Please design the insulation between the copper and the steel in a servo motor's slots. The motor runs from a 220 V drive, and the winding is estimated to reach 125 C.

The core is 43 mm long and has twelve slots at 30 degrees. Each slot lies between teeth with parallel sides 6 mm apart. The backs of the tooth tips are flat and square to each tooth's centreline, 24.25 mm out along it from the motor's axis. The floor is two flats, which start 34.5 mm out along the teeth and meet at 34.6 mm radius in the middle of the slot. The slot's corners have 0.6 mm radius. Its mouth toward the bore is 2.8 mm wide, between tooth tips 1.5 mm thick at that point.

At each end of the core lies a moulded ring with a 2.3 mm thick base, whose openings continue the slots. A 2 mm needle enters through the mouth and lays enamelled wire that must not touch steel. Thickness costs copper. The liner goes in endways before winding and must hold its own shape. 240,000 a year.

The section is the same from end to end, so I extrude it in PET and cut it to length. A 0.44 mm wall holds its shape in the slot without folding or creasing.

The outside follows the slot's walls and floor with 0.06 mm of play all round, and the inside is the same shape 0.5 mm in from the slot's. With no play, a liner that comes out a little large can jam on its way in. The outside's width and depth are therefore 0.12 mm under the slot's, with a tolerance of ±0.07 mm, which leaves 0.05 to 0.19 mm. The play is taken from the wall, so it costs no copper. At the mouth, both edges reach 0.25 mm past the tooth tips. The wire then meets plastic on its way in, and the 2.3 mm opening still passes the 2 mm needle.

The length is 43 + 2 × 2.3 = 47.6 mm. Each end lines the opening in the end ring's base, so that no steel shows at the joint.

The weak point is heat. Crystallised PET is good for about 130 C, only 5 K above the highest estimate, so the winding's temperature must be measured at full load. Straight from the die, a wall this thin is mostly amorphous and softens near 75 C. The profile must therefore be of a crystallising grade, heat-set in its shape before it is cut.

CAD program (CadQuery, mm):

```python
"""Slot liner. Its edges stand over the tips of the teeth, so that the wire meets no bare steel on its way in."""

from math import cos, radians, sin, sqrt
import cadquery as cq

SLOTS = 12
STATOR_BORE = 46.5
STACK_L = 43
TOOTH_W = 6
TIP_BACK = STATOR_BORE / 2 + 1
TOOTH_ROOT = 34.5
SLOT_FLOOR = 34.6
SLOT_R = 0.6
LINER_T = 0.5  # from the slot's wall to the liner's inside
LINER_PLAY = 0.06  # all round in the slot, taken from the liner's wall
LINER_OVER = 2.3
LINER_OPENING = 2.3


def turned(point, angle):
    x, y, a = *point, radians(angle)
    return x * cos(a) - y * sin(a), x * sin(a) + y * cos(a)


def polar(radius, angle):
    return turned((radius, 0), angle)


def profile(corners):
    """A closed outline through (x, y) or (x, y, corner radius)."""
    sketch = cq.Sketch().polygon([c[:2] for c in corners + corners[:1]])
    for x, y, radius in (c for c in corners if len(c) == 3):
        sketch.reset().vertices(cq.selectors.NearestToPointSelector((x, y, 0))).fillet(radius)
    return sketch.reset()


def slot_wall(inset, opening):
    """One slot about the x axis: from its opening, behind one tooth's tip, round the floor and back behind the next."""
    half, side, radius = 180 / SLOTS, TOOTH_W / 2 + inset, SLOT_R - inset / 2
    floor_x, floor_y = polar(SLOT_FLOOR, half)
    fall = (TOOTH_ROOT - floor_x) / (floor_y - TOOTH_W / 2)
    root = TOOTH_ROOT - inset * (fall + sqrt(1 + fall ** 2))
    middle = (root + fall * side) / (cos(radians(half)) + fall * sin(radians(half)))
    neck = (TIP_BACK + inset - opening / 2 * sin(radians(half))) / cos(radians(half))
    flank = [(neck, -opening / 2), *[(*turned((x, side), -half), radius) for x in (TIP_BACK + inset, root)]]
    return [*flank, (middle, 0, radius), *[(x, -y, *rest) for x, y, *rest in flank[::-1]]]


LINER_BACK, LINER_FACE = slot_wall(LINER_PLAY, LINER_OPENING), slot_wall(LINER_T, LINER_OPENING)

liner = (
    cq.Workplane("XY")
    .placeSketch(profile(LINER_BACK + LINER_FACE[::-1]))
    .extrude(STACK_L + 2 * LINER_OVER)
)

result = liner
```
